This is the core of a prosthetic finger's outer segment, 360 a year. Measure from the middle joint's axis, along the segment and toward its back. It turns through 90° on a 3 mm pin between two cheeks 9.6 mm apart. A doubled 0.8 mm line closes it, one strand 3.4 mm to each side of the middle. The strands come from an eyelet in the first segment, on the centre plane, 11.1 mm below the axis and 2.4 mm in front. They run over the gripping side, and must turn it at the same rate as a knuckle drum of 4.9 mm radius. They end in a steel bar nut, 9 × 3 × 5 mm, which an M1.6 × 12 screw draws toward the tip to set the line. A 3.5 mm spring on the centre plane opens the joint. It is hooked to a 2 mm pin here, and to another fixed in the first segment, 27.7 mm below the axis and 4.7 mm behind. A soft cover slips on from the tip, and makes the segment 53 mm long. The heads of two 2 × 4 mm thread-forming screws, one in each side at 17 mm, hold it on. The grip is 7 N at 43 mm. Forced open, the line can reach 390 N.

Drums, slots and a window in a piece 9.2 mm wide call for sintered PA12. It lies on its side in the machine, so the bending load runs along the layers.

On each side a drum of 4.9 mm radius is cut into the round joint end, equal to the knuckle's, and its flank slopes where the strand comes in. Each strand then bends round a steel pin to the bar nut. The nut sits in a window right through the segment, closed at the back to make a frame. The screw's head seats at 22 mm on a 4 mm washer. In a grip the line pulls 7 × 43 / 5.35 = 56 N, or 6 MPa under the washer. At 390 N it is 39 MPa, which is high for nylon and is to be tested. A bend in the nylon itself, of 2.55 mm radius, would not bear 390 N: each strand would press on it with 195 / (2.55 × 0.8) = 96 MPa, about twice what PA12 stands, and would cut in. So a steel pin of 3 × 9 mm takes that bend, pressed in across the segment 7.25 mm along and 1.2 mm behind the axis. The strands load it with 2 × 195 × √2 = 552 N, and the 5.8 mm of nylon between the drums bears this with 552 / (3 × 5.8) = 32 MPa. The pin is cut from ground rod, and its ends are broken by 0.2 mm. The strands reach 7.6 mm across; a stock pin of 8 mm is full for only about 7 mm between its chamfers, and one of 10 mm would foul the cheeks. The drums stay nylon: at 390 N each bears 195 / (4.9 × 0.8) = 50 MPa, about all that PA12 stands, and is to be tested too.

The spring runs in a slot 3.9 mm wide. Its floor rises by 30° toward the front, so the folded joint clears the coils. Toward the tip the core narrows to 7.4 mm, so the cover slides on.

The model, in CadQuery:

```python
"""Outer phalanx."""

import math
import cadquery as cq

PIN_D = 2
AXLE_D = 3
FIT = 0.2
LEAD_IN = 0.3
LONG_TIP = 53
JOINT_R = 7
ROPE_D, DRUM_R, WEB_HALF, PHALANX_HALF = 0.8, 4.9, 1.2, 4.6  # braided UHMWPE line, 600 N; equal drums: the middle joint follows 1:1
ROPE_R = DRUM_R + ROPE_D / 2 + 0.05
DRUM_X = 2.9
BEND_PIN_D = 3  # a steel pin, 9 long, takes the line's bend from the drum to the adjuster
BARREL_T = 3
BARREL_AT = (3.1, 12)
BARREL_TOP = 19.5
ADJUSTER_Z = 22
ADJUSTER_WASHER = (4, 1.7, 0.3)
BONE_BACK = 6.3
SPRING_ROOM = 3.9
SPRING_ARM = 5.3
SPRING_ANGLE = 146
SPRING_SLOT = -2.3
SPRING_RELIEF = 30  # degrees by which the floor of the spring's slot rises toward the front, so that the folded joint clears the coils
CAP_SCREW = (-0.4, 17)
CLEAR = {1.6: 1.8, 2: 2.2, 3: 3.4}  # clearance holes
PILOT = 1.6
NYLON_PRESS = 0.03


def polar(radius, angle):
    """A place (Y, Z) beside a hinge, with the angle counted from Z toward Y."""
    return radius * math.sin(math.radians(angle)), radius * math.cos(math.radians(angle))


def across(x):
    """A workplane of (Y, Z) at x."""
    return cq.Workplane("YZ", origin=(x, 0, 0))


def belt(plane, *circles):
    """The outline of a belt round circles (u, v, r), listed counter-clockwise."""
    normals = []
    for a, b in zip(circles, circles[1:] + circles[:1]):
        normals.append(math.atan2(b[1] - a[1], b[0] - a[0]) - math.acos((a[2] - b[2]) / math.dist(a[:2], b[:2])))
    on = lambda c, t: (c[0] + c[2] * math.cos(t), c[1] + c[2] * math.sin(t))
    wire = plane.moveTo(*on(circles[0], normals[-1]))
    for k, circle in enumerate(circles):
        first, last = normals[k - 1], normals[k]
        if k > 0:
            wire = wire.lineTo(*on(circle, first))
        wire = wire.threePointArc(on(circle, first + (last - first) % math.tau / 2), on(circle, last))
    return wire.close()


def sector(plane, inner, outer, first, last):
    middle = (first + last) / 2
    return (
        plane.moveTo(*polar(inner, first))
        .threePointArc(polar(inner, middle), polar(inner, last))
        .lineTo(*polar(outer, last))
        .threePointArc(polar(outer, middle), polar(outer, first))
        .close()
    )


def key_way():
    """The groove in the bone's back, for the adjuster and its key."""
    width = ADJUSTER_WASHER[0] + 2 * FIT
    return (
        cq.Workplane(origin=(0, (BARREL_AT[0] + JOINT_R) / 2, ADJUSTER_Z))
        .slot2D(JOINT_R - BARREL_AT[0] + width, width, 90)
        .extrude(LONG_TIP - ADJUSTER_Z)
    )


def finger_bone(tip):
    """What the fingertip cover slips over."""
    sections = [
        cq.Sketch().rect(width, back - front).vertices().fillet(1.6).moved(cq.Location(cq.Vector(0, (front + back) / 2, z)))
        for z, width, front, back in (
            (JOINT_R, 2 * PHALANX_HALF, -5.7, BONE_BACK),
            (BARREL_TOP + 0.5, 2 * PHALANX_HALF, -5.5, BONE_BACK),
            (tip - 4.5, 7.4, -5.5, -0.3),
        )
    ]
    return cq.Workplane().placeSketch(*sections).loft(ruled=True)


y, bend, slot = BARREL_AT[0], ROPE_R + BARREL_AT[0], ROPE_D / 2 + 0.15
reach = (BEND_PIN_D + ROPE_D) / 2  # from the middle of the bend's pin to the line's middle
knee = SPRING_SLOT * math.tan(math.radians(SPRING_RELIEF / 2))
rise = (JOINT_R + knee) * math.tan(math.radians(SPRING_RELIEF))

# they slope as the strands come in from the eyelet
flanks = (
    cq.Workplane("XZ")
    .polyline([(DRUM_X, DRUM_R), (PHALANX_HALF, DRUM_R), (PHALANX_HALF, JOINT_R + 2), (WEB_HALF, JOINT_R + 2), (WEB_HALF, JOINT_R)])
    .close()
    .revolve(170, (0, 0, 0), (1, 0, 0))
    .mirror("YZ", union=True)
    .intersect(
        cq.Workplane(origin=(0, -2 * JOINT_R, SPRING_SLOT))
        .box(2 * PHALANX_HALF, 2 * JOINT_R, ROPE_R + 1 - SPRING_SLOT, centered=(True, False, False))
    )
)

part = (
    finger_bone(LONG_TIP)
    .union(belt(across(-PHALANX_HALF), (0, 0, JOINT_R), (0.3, JOINT_R + 1, 5.8)).extrude(2 * PHALANX_HALF))
    .cut(flanks)
)

for side in (-1, 1):
    depth = side * (PHALANX_HALF - DRUM_X)
    # leaves the tendon's drum
    part = part.cut(sector(across(side * DRUM_X), DRUM_R, JOINT_R + 2.5, -170, 0).extrude(depth))
    # leads it round the pin to the adjuster
    part = part.cut(
        across(side * DRUM_X)
        .polyline([(0, ROPE_R - slot), (y + slot, ROPE_R - slot), (y + slot, bend), (0, bend)])
        .close()
        .extrude(depth)
        .edges("|X and >Y and <Z")
        .fillet(reach + slot)
    )

spring_slot = (
    across(-SPRING_ROOM / 2)
    .polyline([(JOINT_R, -JOINT_R), (JOINT_R, SPRING_SLOT), (knee, SPRING_SLOT), (-JOINT_R, SPRING_SLOT + rise), (-JOINT_R, -JOINT_R)])
    .close()
    .extrude(SPRING_ROOM)
    .edges("|X")
    .edges(cq.selectors.NearestToPointSelector((0, knee, SPRING_SLOT)))
    .fillet(-SPRING_SLOT)
)
web_relief = (
    sector(across(-DRUM_X), DRUM_R, JOINT_R + 1, -170, -90)
    .extrude(2 * DRUM_X)
    .intersect(
        across(-DRUM_X)
        .polyline([(-2 * JOINT_R, SPRING_SLOT), (0, SPRING_SLOT), (0, -2 * JOINT_R)])
        .close()
        .extrude(2 * DRUM_X)
    )
)
deep = BARREL_T / 2 + FIT
window = (
    across(-PHALANX_HALF)
    .center(y, (bend + BARREL_TOP) / 2)
    .rect(2 * deep, BARREL_TOP - bend)
    .extrude(2 * PHALANX_HALF)
    .edges("|X")
    .fillet(0.6)
)
adjuster_hole = cq.Workplane(origin=(0, y, BARREL_TOP)).circle(CLEAR[1.6] / 2).extrude(ADJUSTER_Z - BARREL_TOP)

part = part.cut(spring_slot).cut(web_relief).cut(window).cut(adjuster_hole).cut(key_way())

result = (
    part.copyWorkplane(across(PHALANX_HALF))
    .pushPoints([(0, 0)])
    .cskHole(AXLE_D + 0.2, AXLE_D + 0.2 + 2 * LEAD_IN, 90)
    .pushPoints([(y - reach, ROPE_R + reach)])
    .hole(BEND_PIN_D - NYLON_PRESS)  # just breaks into the bar nut's window
    .pushPoints([polar(SPRING_ARM, SPRING_ANGLE)])
    .hole(PIN_D - NYLON_PRESS)
    .pushPoints([CAP_SCREW])
    .hole(PILOT)
)
```
